Between a robot's roll reducer and its forearm tube, whose faces are 10 mm apart, sits the part wanted here; it passes on up to 580 N m of bending and 70 N m of roll. The reducer's output has a 49 mm recess, 1 mm deep, and twelve M5 threads on a 72 mm circle, and its 44 mm hollow shaft spins inside and stands 1 mm proud. The tube has a spigot of 95.93 mm diameter and 3 mm length, a hollow of 84 mm inside that, and eight M5 clearance holes at 57 mm radius, in pairs 17° each side of the four quarter lines; a cable sleeve of 33.9 mm diameter is also centred here and held by three M3 screws on a 52 mm circle. A 4 mm gauge pin must find the roll zero from above, and a year's build is 1,000.

Ten millimetres must hold two screw circles and two pilots, so the threads are short and the material is steel: C45, turned, then drilled and tapped.

The ring is 128 mm across. A 0.9 mm rim at the back centres it in the reducer's recess, and a 45.5 mm relief keeps it off the spinning shaft. In front, a 96 mm recess, 4 mm deep, takes the tube's spigot and leaves a 6 mm web under the twelve M5 heads, which reach 4 mm into the tube's hollow.

The worst screw of the inner circle sees 4 × 580 / (12 × 0.072) = 2.7 kN, and of the outer about 2.5 kN, both easy for M5. The outer eight threads run through the full 10 mm.

A 34 mm bore centres the cable sleeve. A 4 mm hole in the rim, 5 mm deep, takes the gauge pin.

The model, in build123d:

```python
"""Roll flange, on the roll axis: x runs forward and z up, and the origin lies 83 mm behind the reducer's output face."""

import math
from collections import namedtuple
from build123d import *

FLAT, SIDE, FRONT = Plane.XY, Plane.XZ, Plane.YZ  # levels run upward, to the robot's right, and forward
PITCH = {3: 0.5, 4: 0.7, 5: 0.8, 6: 1, 8: 1.25, 10: 1.5}
CLEARANCE = {3: 3.4, 4: 4.5, 5: 5.5, 6: 6.6, 8: 9, 16: 18}
CAP_HEAD = {3: (5.5, 2.5), 4: (7, 3), 5: (8.5, 4), 6: (10, 5), 8: (13, 6), 16: (24, 14)}  # ISO 4762: head, key
SLIP = 0.02
POINT = 0.3
Screws = namedtuple("Screws", "plane level way spots m length grip sunk washer", defaults=[False, 0])  # level: the joint face; way: toward the heads
Turned = namedtuple("Turned", "outside inside edge", defaults=[(), 0.3])


def polar(radius, angle, u=0, v=0):
    return u + radius * math.cos(math.radians(angle)), v + radius * math.sin(math.radians(angle))


def circle_of(diameter, count, start=0):
    return [polar(diameter / 2, start + 360 * k / count) for k in range(count)]


def moved(plane, u, v, level=0):
    return Plane(plane.from_local_coords((u, v, level)), plane.x_dir, plane.z_dir)


def radial(plane, angle, level=0):
    """A plane on another's axis that looks outward at that angle; its x runs along the axis."""
    return Plane(plane.from_local_coords((0, 0, level)), plane.z_dir, plane.from_local_coords(polar(1, angle)) - plane.origin)


ARM_L = 570
ROLL_Z = 200
FOREARM_L = 640
TWIST_Z = 30
ELBOW_SEAT = SIDE.offset(50)
HEAD_SEAT = moved(ELBOW_SEAT, 0, ARM_L)
TURN_STOP_Z = 160
RIM_CIRCLE = 298
HUB_R = 100
HEAD_R = 60
ELBOW_FRONT = 70
HUMP_R = 80
BARREL_R = 68
ROLL_SEAT = 58
WAVE_OUT_Z = 25
WAVE_SHAFT = 44
WAVE_RECESS = 49
ROLL_OUT = ROLL_SEAT + WAVE_OUT_Z
RING_D = 128
RING_PILOT = 96
TUBE_X = 93
TUBE_FLANGE_T = 11
ROLL_FLANGE = Turned([(WAVE_RECESS - SLIP, ROLL_OUT - 0.9, ROLL_OUT), (RING_D, ROLL_OUT, TUBE_X)],
                     [(WAVE_SHAFT + 1.5, ROLL_OUT - 0.9, ROLL_OUT + 2), (34, ROLL_OUT + 2, TUBE_X - 4), (RING_PILOT, TUBE_X - 4, TUBE_X)])
ROLL_OUTPUT_SCREWS = Screws(FRONT, ROLL_OUT, 1, circle_of(72, 12), 5, 12, 6)
SLEEVE_SCREWS = Screws(FRONT, TUBE_X - 4, 1, circle_of(52, 3), 3, 8, 3)
TUBE_SCREWS = Screws(FRONT, TUBE_X, 1, [polar(57, 90 * k + a) for k in range(4) for a in (-17, 17)], 5, 16, TUBE_FLANGE_T - 2)
TIP_R = 38
BEND_AXIS = moved(SIDE, FOREARM_L, 0)
BEND_BOSS = 34
TWIST_AXIS = moved(FRONT, 0, TWIST_Z)
NOSE_D = 80
NOSE_JOINT = 156
ZERO_PIN, ZERO_DEPTH = 4, 5
ZERO_HOLES = {"Base": [moved(FLAT, -RIM_CIRCLE / 2, 0, TURN_STOP_Z)],
              "Lower arm": [radial(SIDE, -55, 92).offset(HUB_R - 1.2), radial(HEAD_SEAT, 180, 50).offset(HEAD_R - 0.5)],
              "Elbow housing": [radial(ELBOW_SEAT, 180, -12).offset(BARREL_R), moved(FLAT, ELBOW_FRONT - 10, 0, ROLL_Z + HUMP_R + 6)],
              "Roll flange": [radial(FRONT, 90, TUBE_X - 5).offset(RING_D / 2)], "Fork": [radial(BEND_AXIS, 90, BEND_BOSS + 4).offset(TIP_R - 1)],
              "Wrist body": [moved(FLAT, -19, y, 40) for y in (-26.5, 33)], "Nose housing": [radial(TWIST_AXIS, 90, NOSE_JOINT + 4).offset(NOSE_D / 2)]}


def rods(diameter, plane, start, end, spots=((0, 0),), mode=Mode.ADD):
    with BuildSketch(plane.offset(start)) as sketch:
        with Locations(*spots):
            Circle(diameter / 2)
    extrude(sketch.sketch, end - start, dir=plane.z_dir, mode=mode)


def holes(diameter, plane, start, end, spots=((0, 0),)):
    rods(diameter, plane, start, end, spots, Mode.SUBTRACT)


def spun(points, plane=FLAT, mode=Mode.ADD, spots=((0, 0),), blends=()):
    """Revolves the section (diameter, level) about the plane's normal at each spot; blends: (corner, radius)."""
    with BuildPart() as lump:
        with BuildSketch(Plane.XZ) as section:
            Polygon(*[(d / 2, z) for d, z in points], align=None)
            for corner, radius in blends:
                fillet(section.vertices().sort_by_distance((points[corner][0] / 2, points[corner][1], 0))[0], radius)
        revolve(axis=Axis.Z)
    add([moved(plane, *spot).location * lump.part for spot in spots], mode=mode)


def profile(steps, edge, inside=False):
    """The corners (diameter, level) of turned steps, each outer corner chamfered."""
    way, points = -1 if inside else 1, []
    for k, (d, start, end) in enumerate(steps):
        drops = [way * (d - steps[n][0]) / 2 if 0 <= n < len(steps) else 2 * edge for n in (k - 1, k + 1)]
        first, last = (min(edge, max(drop, 0) * 0.6) for drop in drops)
        points += [(d - way * 2 * first, start)] * (first > 0) + [(d, start + first), (d, end - last)] + [(d - way * 2 * last, end)] * (last > 0)
    return points


def turned(piece, plane=FLAT):
    outside = profile(piece.outside, piece.edge)
    inside = profile(piece.inside, piece.edge, True) or [(0, outside[0][1]), (0, outside[-1][1])]
    spun(outside + inside[::-1], plane)


def tap_drill(m):
    return math.ceil(10 * (m - PITCH[m])) / 10


def thread_depths(screws):
    """How deep a blind hole is tapped and drilled."""
    thread = math.ceil(screws.length - screws.grip + 1.5 * PITCH[screws.m])
    return thread, thread + math.ceil(2 * PITCH[screws.m])


def tapped(screws, through=0):
    core, (thread, drilled) = tap_drill(screws.m), thread_depths(screws)
    section = [(screws.m, through), (0, through)] if through else [(screws.m, thread), (core, thread), (core, drilled), (0, drilled + POINT * core)]
    spun([(d, screws.level - screws.way * z) for d, z in [(0, 0), (screws.m, 0), *section]], screws.plane, Mode.SUBTRACT, screws.spots)


def spot_diameter(screws):
    return math.ceil(CAP_HEAD[screws.m][0] + 1 + 2 * screws.washer)


def cleared(screws, spot_face=0):
    """Clearance holes, with countersinks or with spot faces of that height."""
    head = screws.level + screws.way * screws.grip
    holes(CLEARANCE[screws.m], screws.plane, screws.level, head, screws.spots)
    if spot_face:
        holes(spot_diameter(screws), screws.plane, head, head + screws.way * spot_face, screws.spots)
    if screws.sunk:
        spun([(0, head), (2.24 * screws.m, head), (0, head - screws.way * 1.12 * screws.m)], screws.plane, Mode.SUBTRACT, screws.spots)


def zero_holes(piece):
    for plane in ZERO_HOLES[piece]:
        spun([(0, 1), (ZERO_PIN, 1), (ZERO_PIN, -ZERO_DEPTH), (0, -ZERO_DEPTH - POINT * ZERO_PIN)], plane, Mode.SUBTRACT)


with BuildPart() as flange:
    turned(ROLL_FLANGE, FRONT)
    cleared(ROLL_OUTPUT_SCREWS)
    tapped(TUBE_SCREWS, TUBE_X - ROLL_FLANGE.outside[0][1])
    tapped(SLEEVE_SCREWS, ROLL_OUTPUT_SCREWS.grip)
    zero_holes("Roll flange")

result = flange.part
```
